Five push keys on the front of a servo drive; an electrician sets parameters with them. The strip lies between the drive's front cover and its display board.

- The cover is 2 thick there, with five 5.2 holes in a row at 6.7 pitch.
- The board's face is 5.5 behind the cover's back. On it, one behind each hole, stand tactile switches 3.5 high.
- Room between cover and board: 38 along the row and 10 across it, centred on the middle key. Beyond the outer switches the board is bare, and ends 18.3 from the middle key.
- Each key must press only its own switch, and no switch may be held down at rest.
- The keys should be easy to find with a fingertip.
- No separate fasteners: the board's screws close the stack.
- Yearly need: 10,000 strips.

One soft moulding replaces five loose caps and their springs, so the strip is silicone. A web 0.8 thick joins the keys and bends enough for each to move alone.

The keys are 4.8 across, with 0.2 of air all round in their holes, and stand 1.2 proud with rounded rims for the fingertip. Behind each, a pusher 1.85 long ends 0.15 short of the switch, which lies 2.0 behind the cover. So no switch is pressed at rest.

Something must keep the strip against the cover, or it would sag onto the switches. Two feet, 16.9 either side of the middle, do that. They are 5.8 long in a gap of 5.5, so the board squeezes them by 0.3 and traps the strip without fasteners.

The web is 36.5 by 7.6. Its flat back is the mould's parting face, and keys and pushers taper away from it.

CAD program (OpenSCAD, mm):

```openscad
// Key strip. Z points out of the drive; z = 0 lies on the back of the front cover.

$fn = 96;

FRONT_WALL = 2;
KEYS = 5;
KEY_PITCH = 6.7;
KEY_D = 4.8;
DISPLAY_Y = 7.5;
SWITCH_H = 3.5;
KEY_WEB = 0.8;
KEY_GAP = 0.15;
KEY_PROUD = 1.2;
KEY_FOOT_X = 16.9;
KEY_TAPER = 0.1;
KEY_FILLET = 0.6;

// Tapered key with a rounded top edge, rooted in the web
module key() {
    h = FRONT_WALL + KEY_PROUD;
    r = KEY_FILLET;
    draft = atan(KEY_TAPER / h);
    cx = KEY_D / 2 - (h - r) * tan(draft) - r / cos(draft);
    steps = 24;
    rotate_extrude()
        polygon(concat(
            [[0, -KEY_WEB / 2], [KEY_D / 2, -KEY_WEB / 2], [KEY_D / 2, 0]],
            [for (i = [0:steps])
                let (a = draft + (90 - draft) * i / steps)
                [cx + r * cos(a), h - r + r * sin(a)]],
            [[0, h]]
        ));
}

// Cone that hangs down from z = 0
module peg(h, r1, r2) {
    translate([0, 0, -h])
        cylinder(h = h, r1 = r1, r2 = r2);
}

union() {
    translate([0, 0, -KEY_WEB])
        linear_extrude(KEY_WEB)
            offset(r = 1)
                square([KEYS * KEY_PITCH + 3 - 2, 7.6 - 2], center = true);

    for (i = [0:KEYS - 1])
        translate([(i - (KEYS - 1) / 2) * KEY_PITCH, 0, 0]) {
            key();
            peg(DISPLAY_Y - SWITCH_H - FRONT_WALL - KEY_GAP, 1.2, 1.5);
        }

    // feet, squeezed by the board, hold the strip off the switches
    for (x = [KEY_FOOT_X, -KEY_FOOT_X])
        translate([x, 0, 0])
            peg(DISPLAY_Y - FRONT_WALL + 0.3, 0.9, 1.15);
}
```
